- Lets a turning stem lift a valve disc that does not turn, and ends the opening stroke. Zero is the top of the disc's hollow post.
- Post: stainless, M14 x 0.75, tapped 8.5 deep.
- Stem: 11.11 journal and thread. Its collar, 12.9 across, pulls upward from below and must find a flat face at -6. The part goes on over the stem's thread.
- Stop: after 18 of lift the part must meet a fixed bronze nut whose end face is 20.5 above zero when shut.
- It leaves through a threaded hole with a 16 core. The tightening tool comes down round the stem.
- Pull: 80 N in normal lifting, 740 N at the stop.
- Greased, room air, up to 150 °C.
- Quantity: 800 a year.

The 740 N at the stop should not pass through the disc, so the part is a straight bronze sleeve: the collar pushes its lower end, and its head meets the fixed nut. The stress is 740 / 25 mm² = 30 MPa on the collar's face and about 22 MPa in the thinnest ring, at the thread relief.

It is turned from CuSn12, with thrust face, bore and thread in one chucking so that the collar bears evenly.

- Bore: 11.2, which passes the stem's thread and runs on the journal.
- Shank: M14 x 0.75, 6 long, with a 13 relief so the head seats on the post.
- Head: 2.5 high, which is 20.5 less 18. At 15.6 across it passes the 16 hole.
- Slots: 3 wide and 1.5 deep across the head for a tubular key, since the stem fills the middle.

The model, in build123d:

```python
"""Swivel nut."""

from build123d import *

SWIVEL_D = 14
SWIVEL_L = 6
SWIVEL_RELIEF_D = 13
SWIVEL_RELIEF = 1.2
SWIVEL_BORE, SWIVEL_EDGE = 11.2, 0.2  # passes over the Acme thread and runs on the stem's journal
SWIVEL_HEAD_D, SWIVEL_HEAD_H, KEY_SLOT_W, KEY_SLOT_H = 15.6, 2.5, 3, 1.5  # slotted for a tubular key
UP = Align.CENTER, Align.CENTER, Align.MIN
DOWN = Align.CENTER, Align.CENTER, Align.MAX


def rims(part, *places):
    """The circular edges about the axis at each (diameter, height)."""
    circles = part.edges().filter_by(GeomType.CIRCLE)
    return [e for e in circles for d, z in places if abs(e.radius - d / 2) < 0.01 and (e.arc_center - Vector(0, 0, z)).length < 0.01]


with BuildPart() as nut:
    Cylinder(SWIVEL_HEAD_D / 2, SWIVEL_HEAD_H, align=UP)
    Cylinder(SWIVEL_RELIEF_D / 2, SWIVEL_RELIEF, align=DOWN)
    with Locations((0, 0, -SWIVEL_L)):
        Cylinder(SWIVEL_D / 2, SWIVEL_L - SWIVEL_RELIEF, align=UP)
    chamfer(rims(nut, (SWIVEL_D, -SWIVEL_L)), (SWIVEL_D - SWIVEL_RELIEF_D) / 2)
    Hole(SWIVEL_BORE / 2)
    chamfer(rims(nut, (SWIVEL_BORE, -SWIVEL_L), (SWIVEL_HEAD_D, SWIVEL_HEAD_H)), SWIVEL_EDGE)
    with Locations((0, 0, SWIVEL_HEAD_H)):
        Box(SWIVEL_HEAD_D, KEY_SLOT_W, KEY_SLOT_H, align=DOWN, mode=Mode.SUBTRACT)

result = nut.part
```
